When suction opens a paralysed hand, something has to take the ring fingertip along with the glove. That is this part's job. It sits on the palm side of the glove's cloth.

- The cloth ends in a half circle of 15 mm radius; its centre is the datum. Behind it the cloth is 30 mm wide.
- A second finger holder begins 13.1 mm behind the datum. The last finger joint bends between the two.
- On the cloth's other face is a hard seat, 7 mm to each side of the middle line and up to 7.5 mm ahead of the datum. No stitch can pass through it.
- The fingertip is about 55 mm round, and must neither fall out nor be squeezed numb.
- Pull away from the cloth: up to 7 N.
- Soft on the skin, and thin enough to feel a cup through.
- 20,000 a year.

Stretch jersey, 1 mm thick, holds a fingertip by its own tension and still lets it feel. Shaped over a form, it has no seam where the finger presses.

The room inside is 16 mm wide and 13 mm high, with well-rounded upper corners. That is about 52 mm round, some 5% less than the finger. Its closed end is a half circle of 8 mm radius, and the pocket is 18.7 mm deep.

The mouth lies 10.7 mm behind the datum, 2.4 mm short of the next holder. The joint lies about 8 mm under the cloth. When it bends, the two part at the cloth but close up on the finger's pad side, 5 mm beyond the joint. There the gap is used up at about 27°; past that the soft edges touch and fold.

A flat flange follows the cloth's outline, 30 mm wide with a 15 mm end radius. It gives 6 mm to sew on, starting 9 mm from the middle line. Along the sides that clears the hard seat by 2 mm. Round the end, the seat's corners lie about 10 mm from the datum, so there the seam has to run nearer the edge.

The model, in build123d:

```python
"""Ring pocket. The origin is the datum, on the cloth's palm face; the fingertip points to +Y, and +Z leads away from the cloth, toward the palm."""

from typing import NamedTuple
from build123d import *

JERSEY = 1
SLIT = 1.5
ALLOWANCE = 6  # the flange lies flat on the cloth for this width, out to the edge
FLANGE_BEND, FORM_PLATE = 1, 4  # inner radius at the flange; plate under the form that shapes the pocket
ROOT_WIDTH = 16  # of the fabric under an actuator on the back of the hand
STRIP_HALF = 15  # half the cloth's width on a finger: along the sides, a zipper foot sews the pocket on 2 clear of the hard seat
LONG_PITCH = 13.9
LONG_TIP = 15.7


class Span(NamedTuple):
    """A length of the glove's cloth, from the middle of one hard seat to the middle of the next. Folded bellows, held by a clamp on each seat, bend it."""
    name: str
    pitch: float
    folds: int = 3
    turn: float = 0  # clockwise
    lift: float = 0  # by which suction has bent it backward where it leaves a clamp
    edges: tuple = (-ROOT_WIDTH / 2, ROOT_WIDTH / 2)  # of the fabric, from the bellows' line
    taper: tuple = (0, 0)  # by which they start further in
    beyond: float = 0  # at a tip: fabric past the middle of the cap's seat


class Stall(NamedTuple):
    """The room for a digit in a pocket or loop, about 5% less in girth than a size L digit"""
    name: str
    depth: float
    span: Span  # under which it is sewn

    @property
    def width(self):
        return self.span.edges[1] - self.span.edges[0] - 2 * (ALLOWANCE + JERSEY)

    @property
    def run(self):
        """From a pocket's mouth to the middle of its round end."""
        return self.span.pitch + self.span.beyond - self.width / 2 - JERSEY - ALLOWANCE - SLIT


FINGER_SPAN = Span("Finger", LONG_PITCH, edges=(-STRIP_HALF, STRIP_HALF))
FINGER_TIP = FINGER_SPAN._replace(name="Finger tip", pitch=LONG_TIP, folds=4, beyond=19)
RING_TIP = FINGER_TIP._replace(name="Ring tip", beyond=11.5)
RING_POCKET = Stall("Ring pocket", 13, RING_TIP)


def tongue(radius, run):
    """Round toward +Y."""
    with BuildSketch() as outline:
        with BuildLine():
            Polyline((-radius, 0), (-radius, -run), (radius, -run), (radius, 0))
            ThreePointArc((radius, 0), (0, radius), (-radius, 0))
        make_face()
    return outline.sketch


def stall_form(stall, run, grow=0.0):
    """Half a digit on a plate at z = 0, or all that lies under a skin of that thickness on it."""
    radius, height = stall.width / 2 + grow, stall.depth + grow
    digit, plate = tongue(radius, run), tongue(stall.width / 2 + JERSEY + ALLOWANCE, run)
    with BuildPart() as form:
        extrude(Pos(0, 0, grow) * plate, grow + FORM_PLATE, dir=(0, 0, -1))
        extrude(digit, height, dir=(0, 0, 1))
        sides = lambda z: form.edges().filter_by(lambda edge: abs(edge.center().Z - z) < 0.001 and edge.center().Y > 0.001 - run
                                                 and Vector(edge.center().X, max(edge.center().Y, 0)).length < radius + 0.001)
        fillet(sides(height), radius - 1)
        if grow < FLANGE_BEND:
            fillet(sides(grow), FLANGE_BEND - grow)
    return form.part


stall = RING_POCKET
run = RING_POCKET.run

outside, inside = stall_form(stall, run, JERSEY), stall_form(stall, run)
with BuildPart() as piece:
    add(outside)
    add(inside, mode=Mode.SUBTRACT)

result = piece.part
```
